This plate is the roof of a 5 inch quadcopter. The battery is strapped on top of it and an action camera stands at its front. Datum: frame centre, nose towards −y; sizes in mm.

- It rests on columns and is held by M3 screws at (±14.5, ±25), (±9.5, 70.5), (±12.5, −68) and (±12.5, −56). Nothing may stand up under the battery.
- The camera's mount is screwed from below with M3 at (±4.6, −54.6) and (±4.6, −47.4).
- Two straps, 16 wide, go round plate and battery at y = −3 and y = 37.
- A 3 mm rubber pad is glued on under the battery. Its two slots and its middle window match the plate's.
- Guards at the nose have faces just ahead of a line from (±9.5, −73) to (±16, −70.3). A knock should reach the plate there.
- Loads: 20 N from the battery; 100 N lengthwise or sideways on the camera's pivot, 11.5 above the plate.
- The frame must stay light. Carbon and glass sheet are ruled out by the maker's machines.
- 800 a year.

The plate is 2 mm phenolic laminate, routed, countersunk, then turned over so that both faces get a 0.3 mm chamfer where the straps bend round.

Ten 90° countersinks, 5.6 mm across, keep the screws flush under the battery. At the front columns their rims come within 0.5 mm of the edge, and the chamfer leaves only 0.2 mm of that flat, so small-head screws are used at only 0.5 N m. That is the price of a narrow plate.

Between the front and rear columns the plate narrows to 31 mm, and the wider shoulders on both sides keep the front strap in place. Two prongs run forward to the guards, their tips cut to the guards' slant.

The battery bends the plate to about 20 N × 50 mm / 4 / 14.7 mm³ = 17 MPa. The push on the camera gives 100 × 11.5 = 1,150 N mm. If the rear row of mount holes took it all, that would be about 63 MPa, against about 120 MPa for the laminate. Windows lighten the rest.

The model, in build123d:

```python
"""Top plate."""

from build123d import *

TOP_T = 2
EDGE = 0.3  # chamfer round the outline, on both faces, where the straps bend round
M3_CLEAR = 3.2
SINK_D = 5.6  # 90 degree countersinks of the top plate, for small heads, which are tightened to 0.5 N m
STANDOFF_AT = (14.5, 25)
NOSE_AT = (12.5, -68)
NOSE_PITCH = 12  # between the two nose screws on each side
POST_AT = (9.5, 70.5)
TOP_NOSE = [(9.5, -73), (16, -70.3)]  # the slanted tip of each prong
TOP_HALF = [(8.3, -63.5, 8), (*TOP_NOSE[0], 1.5), (*TOP_NOSE[1], 2.2), (17.8, -27, 100), (17.8, -18, 8), (15.5, -12, 8), (15.5, 18, 6),
            (18, 22.5, 4), (18, 27.5, 4), (14.7, 32.5, 8), (13.3, 74.3, 3.6), (6.6, 74.3, 3), (3, 65.6, 3.5)]
TOP_FRONT_WINDOW = [(3.2, -35.5, 1.1), (6.8, -28.5, 4), (6.3, -23.5, 5), (10, -18.5, 4), (10, -7.5, 1.2), (3.2, -18, 4)]
TOP_REAR_WINDOW = [(9.2, 68, 1.1), (3.5, 60.5, 2), (9.2, 51, 1.2)]
DECK_SLOT = (7.8, 5.5, 20, 4.5)  # x, y, length, width: a pair through top plate and battery pad
DECK_WINDOW = [(3.8, 19, 1.2), (3.8, 38, 2), (-3.8, 46, 1.2), (-3.8, 27, 2)]
MOUNT_Y = -51
MOUNT_SCREWS = (4.6, 3.6)  # four, at ±x and ±y from the camera mount's middle


def outline(corners):
    """A face with rounded corners."""
    with BuildSketch() as shape:
        with BuildLine():
            FilletPolyline([c[:2] for c in corners], radius=[c[2] for c in corners], close=True)
        make_face()
    face = shape.face()
    return face if face.normal_at().Z > 0 else -face


def flipped(corners):
    return [(-x, *rest) for x, *rest in reversed(corners)]


def whole(half):
    return half + flipped(half)


def pair(x, y):
    return [(x, y), (-x, y)]


def four(x, y):
    return pair(x, y) + pair(x, -y)


STANDOFF_HOLES = four(*STANDOFF_AT)
END_HOLES = pair(*NOSE_AT) + pair(NOSE_AT[0], NOSE_AT[1] + NOSE_PITCH) + pair(*POST_AT)
TOP_HOLES = STANDOFF_HOLES + END_HOLES
MOUNT_HOLES = [(x, MOUNT_Y + y) for x, y in four(*MOUNT_SCREWS)]


def deck_openings():
    """The openings that top plate and battery pad share."""
    x, y, length, width = DECK_SLOT
    with BuildSketch() as openings:
        with Locations(pair(x, y)):
            SlotOverall(length, width, rotation=90)
        add(outline(DECK_WINDOW))
    return openings.sketch


with BuildPart() as plate:
    with BuildSketch():
        add(outline(whole(TOP_HALF)))
    extrude(amount=TOP_T)
    chamfer(plate.edges().filter_by(Plane.XY), EDGE)
    with BuildSketch():
        for window in (TOP_FRONT_WINDOW, TOP_REAR_WINDOW):
            add([outline(window), outline(flipped(window))])
        add(deck_openings())
        with Locations(MOUNT_HOLES):
            Circle(M3_CLEAR / 2)
    extrude(amount=TOP_T, mode=Mode.SUBTRACT)
    with Locations([(x, y, TOP_T) for x, y in TOP_HOLES]):
        CounterSinkHole(M3_CLEAR / 2, SINK_D / 2, counter_sink_angle=90)

result = plate.part
```
